When a robot's forearm folds too far down, its belly must land on a cushion at the top of the lower arm before any metal touches. From the middle between two M6 threads, 112 mm apart on the lower arm's upright front face, that face goes on for 14.8 mm upward and then turns into a surface that slopes up and back at 18°; the belly arrives parallel to this slope, has to be met 20 mm above it, and can press with 67 kN if the drive pushes at its peak, while the fork's cheeks leave 224 mm of width. Grease and dust get on it, renters' fitters change it on site, and 300 are needed a year.

The load should go straight into the sloping surface, not into the screws. So the pad is an angle: a 20 mm thick lap lies on the slope and takes the blow, and a 15 mm leg hangs down the front face and holds it there.

The lap is 63 mm long, of which the arm backs 47, and the pad is 162 mm wide. That puts about 7,700 mm² under load. At 67 kN that is 8.7 MPa, hard work for rubber, so the first pads are pressed to that load before release.

NBR stands grease. The shape has one constant section, which a two-part mould presses in one shot, with pins for the two holes. These are 6.6 mm, with an 11 mm counterbore 9 mm deep. It leaves 6 mm of rubber under each head and sinks the head well below the face. Two screws free the pad for a change.

The part in CadQuery (millimetres):

```python
"""Stop pad."""

import math
import cadquery as cq

CLEARANCE = {3: 3.4, 4: 4.5, 5: 5.5, 6: 6.6, 8: 9, 10: 11, 12: 13.5, 16: 17.5, 20: 22}
PAD_X, PAD_Z, PAD_SIZE, PAD_T, PAD_SCREWS, PAD_SINK = 142, 1042, (162, 62), 15, [(-56, 0), (56, 0)], 9
PAD_SLOPE, PAD_LAP, PAD_CUSHION = 18, 60, 20  # the pad laps over the fork's floor, parallel to the folded forearm's belly


def pad_slope(x, under=0):
    """A point of the pad's cushioning face, or so far under it."""
    return x, PAD_Z + PAD_SIZE[1] / 2 + (PAD_X + PAD_T - x) * math.tan(math.radians(PAD_SLOPE)) - under / math.cos(math.radians(PAD_SLOPE))


def stop_pad_face():
    """In the lower arm's coordinates: x to the front and z up the arm, from the shoulder's axis. The middle between the two threads lies at (PAD_X, PAD_Z)."""
    lap, foot = PAD_X + PAD_T - PAD_LAP, PAD_Z - PAD_SIZE[1] / 2
    return [
        (PAD_X, foot),
        (PAD_X + PAD_T, foot + 1),
        pad_slope(PAD_X + PAD_T),
        pad_slope(lap),
        pad_slope(lap, PAD_CUSHION),
        pad_slope(PAD_X, PAD_CUSHION),
    ]


face = cq.Workplane("YZ", origin=(PAD_X + PAD_T, 0, PAD_Z))
pad = (
    cq.Workplane("XZ")
    .polyline(stop_pad_face())
    .close()
    .extrude(PAD_SIZE[0] / 2, both=True)
    .edges("|Y")
    .edges(">X")
    .fillet(3)
    .copyWorkplane(face)
    .pushPoints(PAD_SCREWS)
    .cboreHole(CLEARANCE[6], 11, PAD_SINK, depth=PAD_T)
)

result = pad
```
